- Two of these face each other in the arc chute of a 12 kV fuse switch. They catch a blade as it is pushed in, hold it while the fuse swings out, and carry 100 A until just after it slips free.
- Datum: middle of the chute's root, in the slot's mid-plane. y points to the mouth, z across the slot.
- Root: a 3 mm plate centred on z = 0, 26 mm wide, ending at y = 25, with 3 mm rivets at x ±6, y 20.
- Blade: 2 mm thick, arriving from the mouth. At rest its outer edge passes through (5, 71) and rises at 38° toward +x.
- A coil spring, 7 mm across, presses at (0, 68) with about 10 N toward the blade.
- Plastic pocket: x ±14, ending at y = 85.5, 10.5 mm deep from the mid-plane. Its length shrinks about 0.5 mm at −40 °C.
- The blade pulls outward with about 5 N, shared by the pair.
- Quantity: 40,000 a year.

Catching and conducting are kept on separate spots, so that the arc does not burn the latch.

The finger is a 0.8 mm phosphor bronze strip, stamped in a progressive die and silvered. Bronze gives both spring and conductivity. The pair has 2 × 26 × 0.8 = 42 mm², or 2.4 A/mm² at 100 A.

A 10 mm tab is bent inward from the far edge of a window. Its slope leads the blade in, and its end at y = 75 stands 0.3 mm from the mid-plane, so it overlaps the blade's face by 0.7 mm. Spreading by that 0.7 mm over the 50 mm free length bends the root to 3 × 110,000 × 0.8 × 0.7/(2 × 50²) = 37 MPa, low for spring bronze.

Dimples stand beside the tab at x ±9.5, y 73. The +x one carries the current, and still touches the blade once its corner has slipped off; the other lets the finger fit either side.

The tip flares outward to admit the blade. It ends 1.8 mm short of the pocket's end, more than the plastic shrinks.

The part in OpenSCAD (millimetres):

```openscad
// Finger.

$fn = 96;
eps = 0.01;

SMALL_RIVET_HOLE = 3.2;
PLATE_T = 3;
FINGER_T = 0.8;
FINGER_W = 26;
FINGER_R = 1.6;
FINGER_RIVETS = [[-6, 20], [6, 20]];
FINGER_Z = (PLATE_T + FINGER_T) / 2;
TAB_W = 10;
TAB_GAP = 0.6;
LATCH_Y = 75;
// beside the tab, they carry the current until after it has let go
DIMPLE_D = 2.5;
DIMPLE_H = 0.45;
DIMPLE_X = 9.5;
DIMPLE_Y = 73;
FINGER = [[13, FINGER_Z], [80.5, FINGER_Z], [83.5, 3.6]];  // the flared tip stays clear of its pocket's end, also in frost
TAB = [[79.5, FINGER_Z], [78.5, FINGER_Z], [LATCH_Y, (FINGER_T + TAB_GAP) / 2]];

function dir(angle) = [cos(angle), sin(angle)];
function heading(from, to) = atan2(to.y - from.y, to.x - from.x);

// The section of a bent strip from its middle line and inside radius.
// The line has three points and turns left at the second.
module strip(middle, thick, radius) {
    steps = 16;
    r = radius + thick / 2;
    start = heading(middle[0], middle[1]);
    turn = (heading(middle[1], middle[2]) - start + 360) % 360;
    centre = middle[1] - r * tan(turn / 2) * dir(start) + r * dir(start + 90);

    function edge(side) = [
        middle[0] + side * dir(start - 90),
        for (i = [0 : steps]) centre + (r + side) * dir(start - 90 + turn * i / steps),
        middle[2] + side * dir(start + turn - 90)
    ];

    outer = edge(thick / 2);
    inner = edge(-thick / 2);
    polygon(concat(outer, [for (i = [len(inner) - 1 : -1 : 0]) inner[i]]));
}

// A bent strip across the finger, centred on x = 0.
module bent_sheet(middle, width) {
    rotate([90, 0, 90])
        linear_extrude(width, center = true)
            strip(middle, FINGER_T, FINGER_R);
}

// Cones of 45 degrees that point down from height z, one on each side of the tab.
module dimples(z) {
    for (side = [-1, 1])
        translate([side * DIMPLE_X, DIMPLE_Y, z - DIMPLE_H])
            cylinder(h = DIMPLE_H + eps, r1 = DIMPLE_D / 2, r2 = DIMPLE_D / 2 + DIMPLE_H + eps);
}

module finger() {
    difference() {
        union() {
            difference() {
                bent_sheet(FINGER, FINGER_W);
                translate([-(TAB_W + 2.4) / 2, LATCH_Y - 1.5, -5])
                    cube([TAB_W + 2.4, TAB[0].x - 0.5 - LATCH_Y + 1.5, 10]);
            }
            bent_sheet(TAB, TAB_W);  // latches the blade; its back is the lead-in
            dimples(PLATE_T / 2);
        }
        dimples(PLATE_T / 2 + FINGER_T);
        for (place = FINGER_RIVETS)
            translate(place)
                cylinder(h = 20, d = SMALL_RIVET_HOLE, center = true);
    }
}

finger();
```
